A small walking robot has a folded metal chest that is open at the back. This part closes it and carries the controller board. Datum: the middle of the chest on the shoulder axis; X across, Y to the back, Z up.

- The chest's side walls have inner faces at x = ±54.5 and end at y = 50. Each has clearance holes for M2 screws at y = 42.5, z = 3 and −17.
- The top plate's underside is at z = 12, with M2 clearance holes at x = ±33, y = 42.5.
- All these screws are driven from outside; nobody can hold a nut inside.
- Four M3 standoffs for the board stand on the rear face, y = 50, at (±17, 4) and (±36, −38) in X and Z. They are screwed from inside.
- Four servo leads with their plugs pass from the chest to the back near the middle. Stick-on clips, 9 mm square, need flat room beside them.
- Another bracket lies against the side walls up to y = 36.
- The board with its plugs weighs less than 100 g. Shoulder servos of 1.3 N m stall torque load both side walls.
- One a year, used indoors.

The plate has to tie three walls together with screws that are reached only from outside, so it brings its own threads. I fold it from 2 mm aluminium 5052-H32: an M2 thread then has five pitches, and one piece needs no tooling.

Two side flanges take two screws each, and two tabs at the top take one each. They reach forward to y = 38.5, which leaves 2.5 mm to the bracket inside the chest. Separate flanges and tabs leave the upper corners open, so the bends don't run into each other.

The plate runs down to z = −44, because the lower standoffs sit at −38. A 56 × 33 mm window with 6 mm corners lets the leads and plugs through. Beside it, 22.5 mm of flat sheet remains on each side for the clips. The standoff holes are plain, 3.4 mm, as the thread is in the standoff.

The model, in build123d:

```python
"""Back plate. Closes the chest and carries the controller's standoffs"""

from build123d import *

THICK_SHEET = 2  # where a servo's stall torque would overstress thinner sheet, or where the sheet is tapped
SHEET = 1.5
M2 = 2
M3_CLEAR = 3.4
CHEST_X = 56
CHEST_BACK = 50
CHEST_TOP = 14
BACK_SCREW_Y, BACK_SCREWS_Z, BACK_FLANGE_Y, BACK_BOTTOM = 42.5, (3, -17), 38.5, -44
RAIL_X = 33
RAIL_W = 13
CONTROLLER_HOLES = [(side * x, z) for side in (-1, 1) for x, z in ((17, 4), (36, -38))]  # in the torso's X and Z
NORMAL = {"X": (1, 0, 0), "Y": (0, 1, 0), "Z": (0, 0, 1)}


def sheet_plane(axis, level):
    return {"X": Plane.YZ.offset(level), "Y": Plane.XZ.offset(-level), "Z": Plane.XY.offset(level)}[axis]


def box_corners(u0, u1, v0, v1, radius=0):
    return [(u0, v0, radius), (u1, v0, radius), (u1, v1, radius), (u0, v1, radius)]


def wall(axis, level, thick, corners, discs=(), mode=Mode.ADD):
    """A flat wall from level to level + thick, through corners (u, v) or (u, v, radius), with round ends (u, v, radius)."""
    with BuildSketch(sheet_plane(axis, level)) as shape:
        Polygon(*[corner[:2] for corner in corners], align=None)
        for u, v, *radius in corners:
            if any(radius):
                fillet(shape.vertices().sort_by_distance((u, v, 0))[0], radius[0])
        for u, v, radius in discs:
            with Locations((u, v)):
                Circle(radius)
    extrude(shape.sketch, thick, dir=NORMAL[axis], mode=mode)


def fold(axis, span, corner, ways, thick, radius=None):
    """A quarter bend along axis. Its outer faces would meet at corner, and its two walls run off along ways."""
    inside = radius or thick
    outside = inside + thick
    with BuildSketch(sheet_plane(axis, min(span))) as section:
        with Locations((corner[0] + ways[0] * outside, corner[1] + ways[1] * outside)):
            Circle(outside)
            Circle(inside, mode=Mode.SUBTRACT)
        with Locations(corner):
            Rectangle(2 * outside, 2 * outside, mode=Mode.INTERSECT)
    extrude(section.sketch, max(span) - min(span), dir=NORMAL[axis])


def holes(axis, level, thick, diameter, centres):
    with BuildSketch(sheet_plane(axis, level)) as circles:
        with Locations(*centres):
            Circle(diameter / 2)
    extrude(circles.sketch, thick, dir=NORMAL[axis], mode=Mode.SUBTRACT)


t, x, top = THICK_SHEET, CHEST_X - SHEET, CHEST_TOP - THICK_SHEET
edge, shoulder, flange = x - 2 * t, top - 2 * t, (BACK_SCREWS_Z[1] - 5, BACK_SCREWS_Z[0] + 5)
with BuildPart() as plate:
    wall("Y", CHEST_BACK - t, t, [(-edge, shoulder), (-edge, BACK_BOTTOM, 10), (edge, BACK_BOTTOM, 10), (edge, shoulder)])
    for side, level in ((-1, -x), (1, x - t)):
        tab = sorted(side * (RAIL_X + way * RAIL_W / 2) for way in (-1, 1))
        fold("Z", flange, (side * x, CHEST_BACK), (-side, -1), t)
        wall("X", level, t, [(CHEST_BACK - 2 * t, flange[0]), (BACK_FLANGE_Y, flange[0], 2), (BACK_FLANGE_Y, flange[1], 2), (CHEST_BACK - 2 * t, flange[1])])
        holes("X", level, t, M2, [(BACK_SCREW_Y, z) for z in BACK_SCREWS_Z])
        fold("X", tab, (CHEST_BACK, top), (-1, -1), t)
        wall("Z", top - t, t, [(tab[0], CHEST_BACK - 2 * t), (tab[0], BACK_FLANGE_Y, 2), (tab[1], BACK_FLANGE_Y, 2), (tab[1], CHEST_BACK - 2 * t)])
        holes("Z", top - t, t, M2, [(side * RAIL_X, BACK_SCREW_Y)])
    holes("Y", CHEST_BACK - t, t, M3_CLEAR, CONTROLLER_HOLES)
    wall("Y", CHEST_BACK - t, t, box_corners(-28, 28, -36, -3, 6), mode=Mode.SUBTRACT)  # way for the leads

result = plate.part
```
